- Carries a motor's rotor at the top and a pinion at the bottom. z = 0 is the motor's mounting face.
- Two ball bearings, bore 3.0 mm, inner rings 3.8 mm outside, at z 0 to 2.5 and 8.9 to 11.4. The owner must be able to draw the shaft out of them by hand.
- Rotor hub: bore 3.0 H6, z 12.0 to 16.0, permanently fixed, and located by the upper inner ring.
- Below the lower bearing, a washer of 0.2 to 0.5 mm and a DIN 6799 clip, size 2.3, 0.6 thick, keep the rotor in with about 0.05 mm of play.
- Pinion: 2 mm bore, set screw, z -2.5 to -6.5. Nothing may pass z -7.5.
- 12 N sideways at z -4.5, 19 mN m, up to 28,300 rpm.
- Outdoors and wet.
- 1,000 a year.

Sliding bearing fits and a set screw call for a hard surface, and the wet for stainless, so this is 420: turned, flat milled, hardened and ground.

- The journal is 2.99 mm js5, which slides through both bearings by hand.
- The head is 3.01 mm h5, up to 0.01 mm tight in the hub, with retaining compound.
- A collar, 3.8 mm across and 0.6 thick, stands on the upper inner ring and stops the hub. Run-outs of 2.8 mm on both sides free the grinding wheel.
- The clip groove is 2.3 mm across and 0.65 wide, its lower face at z -0.95: room for clip, a 0.3 mm washer and 0.05 mm of play. It is cut in the same chucking as the collar's lower face, since the two set the play.
- Behind the groove 1.05 mm of journal, its end chamfer included, backs the clip.
- The pinion seat is 2 mm h6 with a flat 4 mm long.

Bending is worst in the groove: 12 N x 4.2 mm on 2.3 mm is 42 MPa, low for hardened steel.

The model, in build123d:

```python
"""Shaft."""

from build123d import *

LENGTH = 16.0
LEAD_IN = 0.3
SHAFT_D = 3.0
INNER_RING_D = 3.8
WASHER_T = 0.3  # picked from 0.2 to 0.5 in steps of 0.05 with the rotor in place, to set the end play
END_PLAY = 0.05
CLIP_T = 0.6
GROOVE_D = 2.3
GROOVE_W = 0.65
CLIP_Z = -END_PLAY - WASHER_T - CLIP_T
HEAD_D = SHAFT_D + 0.01  # h5 in H6: at most 0.01 tight in the hub, with retaining compound
COLLAR_D = INNER_RING_D  # the hub is pressed down to the collar, and the collar stands on the upper inner ring
COLLAR_T = 0.6
RELIEF_D, RELIEF_W = 2.8, 0.5  # run-outs for the grinding wheel on both sides of the collar
JOURNAL_D = SHAFT_D - 0.01  # slides through the bearings' bores, so that the rotor goes on and off by hand
PINION_D = 2.0  # h6 seat for pinions of 2 mm bore
SHAFT_OUT = 6.5
STEP_Z = -2.0  # leaves the 1 mm behind the groove that DIN 6799 asks
STEP_R = 0.2
PINION_FLAT = 0.8  # from the axis
FLAT_LENGTH = 4.0
SHAFT_EDGE = 0.2
TUBE_TOP = 11.4
HUB_Z = TUBE_TOP + COLLAR_T

head, collar, relief, journal, seat = HEAD_D / 2, COLLAR_D / 2, RELIEF_D / 2, JOURNAL_D / 2, PINION_D / 2
with BuildPart() as shaft:
    with BuildSketch(Plane.XZ) as profile:
        Polygon((0, -SHAFT_OUT), (seat - SHAFT_EDGE, -SHAFT_OUT), (seat, SHAFT_EDGE - SHAFT_OUT), (seat, STEP_Z), (journal - SHAFT_EDGE, STEP_Z), (journal, STEP_Z + LEAD_IN),
                (journal, CLIP_Z), (GROOVE_D / 2, CLIP_Z), (GROOVE_D / 2, CLIP_Z + GROOVE_W), (journal, CLIP_Z + GROOVE_W),
                (journal, TUBE_TOP - RELIEF_W), (relief, TUBE_TOP - RELIEF_W), (relief, TUBE_TOP), (collar, TUBE_TOP), (collar, HUB_Z), (relief, HUB_Z), (relief, HUB_Z + RELIEF_W),
                (head, HUB_Z + RELIEF_W), (head, LENGTH - SHAFT_EDGE), (head - SHAFT_EDGE, LENGTH), (0, LENGTH), align=None)
        fillet(profile.vertices().sort_by_distance((seat, STEP_Z, 0))[0], STEP_R)
    revolve(axis=Axis.Z)
    with Locations((0, -PINION_FLAT, -SHAFT_OUT)):
        Box(PINION_D, PINION_D, FLAT_LENGTH, align=(Align.CENTER, Align.MAX, Align.MIN), mode=Mode.SUBTRACT)

result = shaft.part
```
